Two ties hold the side plates of a film slitter 1530 mm apart, measured between their inner faces. Design the length between the end flanges.

Each flange is a steel disc of 145 mm, 20 mm thick, and lies flat on a plate. On its back is a centring spigot, 63.5 mm in diameter and 5 mm long. Four M12 hexagon bolts on a 118 mm circle go in from the same side, so a spanner must get round their heads.

The largest sideways push on a plate comes when the web guide drives its carriage against a buffer, with up to 4.5 kN. Assume that one tie takes all of it as a pull. The nearest roller's surface is 121 mm from the tie's axis. The machine stands indoors. Yearly need: 80.

Cold-drawn seamless S235 tube, 80 mm outside with an 8 mm wall, is sawn square and welded to its flanges, then painted. Square ends matter because the flanges must lie flat on both plates.

The length follows from the plates: 1530 − 2 × 20 = 1490 mm. The 64 mm bore slips over the 63.5 mm spigots, which centre the tube for welding. Hot-finished tube won't do here: its wall can be 10% off, which moves the bore by 2 × 0.8 = 1.6 mm, and the spigots have only 0.5 mm of play.

Strength doesn't decide the section. It has 1810 mm² of steel, so 4.5 kN gives 4500 / 1810 = 2.5 MPa. The thick wall leaves a sturdy edge for the weld.

The outside is bounded by the bolts. An M12 head reaches in to 59 − 10.4 = 48.6 mm from the axis, and the tube ends at 40 mm. The 8.6 mm between them is room for a spanner.

CAD program (build123d, mm):

```python
"""Tie tube."""

from functools import cache
from build123d import *

def about(size, middle=0):
    return middle - size / 2, middle + size / 2


BAY = 765  # middle to the side plates' inner faces
TIE_D, TIE_WALL = 80, 8
TIE_FLANGE_T = 20


def turned(profile, mode=Mode.ADD):
    """A closed profile of (diameter, z), revolved about z."""
    with BuildSketch(Plane.XZ) as section:
        Polygon(*[(d / 2, z) for d, z in profile], align=None)
    revolve(section.sketch, Axis.Z, mode=mode)


def tube(d, inside, span, grooves=(), groove=(0, 0), mode=Mode.ADD):
    width, root = groove[0], d - 2 * groove[1]
    cuts = [point for z in grooves for point in ((d, z - width / 2), (root, z - width / 2), (root, z + width / 2), (d, z + width / 2))]
    turned([(inside, span[0]), (d, span[0]), *cuts, (d, span[1]), (inside, span[1])], mode)


@cache
def make_tie_tube():
    with BuildPart() as tie:
        tube(TIE_D, TIE_D - 2 * TIE_WALL, about(2 * (BAY - TIE_FLANGE_T)))
    return tie.part


result = make_tie_tube()
```
